A moulded plastic propeller blade cannot hang on its own bolt hole, so an insert inside its root has to carry the pull of 2,700 N to a bush 9.525 mm in diameter, on which the blade also swings. Around the bush the root is 5 mm thick with a 12 mm radius; outward from it the blade offers at least 24 mm of width and twists by no more than 3° over 44 mm. The mould locates the insert on the bush hole and on a 2.5 mm pin 13 mm further out, and pinches it at 7 mm inward of the bush, at 13 mm outward and 6 to each side, and at 41.5 mm outward. Sea water reaches the bush. The yearly number is 576.

This is a flat link: a hole at one end, a grip on the plastic at the other. Laser-cut 301 spring steel is strong and needs no tool. It can pit in salt water, but the plastic covers all of it except the bush hole and the mould's pin marks. The bush hole is finished to 9.6 mm after cutting, because the blade turns on it.

At 1.9 mm thick the eye leaves 1.55 mm of plastic on each face of the root. It is 18 mm wide, with a 9 mm radius round the bush, and its tongue ends at 44 mm, before the blade twists by more than 3°.

Three slots, 4 x 11 mm, lie across the tongue and fill with plastic. Their edges press on it with 2,700 / (3 x 11 x 1.9) = 43 MPa. The steel is weakest beside a slot: 7 x 1.9 mm carries at most 203 MPa. Beside the bush it is 169 MPa. The tongue's corners have a 4 mm radius, so they do not start cracks in the plastic.

The part in CadQuery (millimetres):

```python
"""Blade eye."""

import cadquery as cq

EYE_W, EYE_T, EYE_TONGUE = 18, 1.9, 44  # a steel eye in each root takes the blade's pull, 2700 N at full speed
EYE_KEY_XS, EYE_KEY, EYE_PIN = (21, 29, 37), (4, 11), (13, 2.5)  # slots that the plastic fills; pin: place and diameter of the mould's second pin
BUSH_HOLE = 9.6


def eye_holes():
    return (
        cq.Workplane("XY")
        .circle(BUSH_HOLE / 2)
        .moveTo(EYE_PIN[0], 0)
        .circle(EYE_PIN[1] / 2)
        .extrude(EYE_T, both=True)
    )


plan = (
    cq.Workplane("XY", origin=(0, 0, -EYE_T / 2))
    .moveTo(0, -EYE_W / 2)
    .lineTo(EYE_TONGUE, -EYE_W / 2)
    .lineTo(EYE_TONGUE, EYE_W / 2)
    .lineTo(0, EYE_W / 2)
    .threePointArc((-EYE_W / 2, 0), (0, -EYE_W / 2))
    .close()
    .extrude(EYE_T)
    .edges("|Z and >X")
    .fillet(4)
)

keys = (
    cq.Workplane("XY")
    .pushPoints([(x, 0) for x in EYE_KEY_XS])
    .slot2D(EYE_KEY[1], EYE_KEY[0], 90)
    .extrude(EYE_T, both=True)
)

eye = plan.cut(eye_holes()).cut(keys)

result = eye
```
